A plasticising screw runs in a 40 mm bore and carries a non-return valve at its front. When the screw pushes forward, a loose ring slides back and must seal against this part; when the screw meters, melt flows past it.

The loose ring is 39.9 mm outside and 31 mm inside, with 0.5 mm chamfers. The screw's front face has a 34.6 mm core. A screw tip passes through on a 20 mm thread, and its 24 mm shoulder clamps this part to that face. The melt reaches 2,650 bar and about 250 °C, and may contain glass fibre. One goes into each machine, 60 a year.

Two demands pull against each other: a wide face seals and lasts better, but a narrow one leaves more room for the melt. An outside diameter of 36 mm leaves a 2 mm gap to the bore all round, or 239 mm² for the flow.

After the 0.5 mm chamfers, the loose ring lands on a band from 32 to 35 mm, about 158 mm². If the full pressure acts on the ring and none behind it, 496 mm² × 265 MPa = 131 kN presses there, or about 830 MPa. Soft steel would be coined, so the piece is turned from 42CrMo4 and hardened.

The bore is 20.2 mm, which centres it closely on the tip's 20 mm thread. It is 8 mm long, a plain ring that can be turned over when one face is worn.

The part in CadQuery (millimetres):

```python
"""Ring seat."""

import cadquery as cq

seat = (
    cq.Workplane("XY")
    .circle(36 / 2)
    .circle(20.2 / 2)
    .extrude(-8)
    .edges("%CIRCLE")
    .chamfer(0.5)
)

result = seat
```
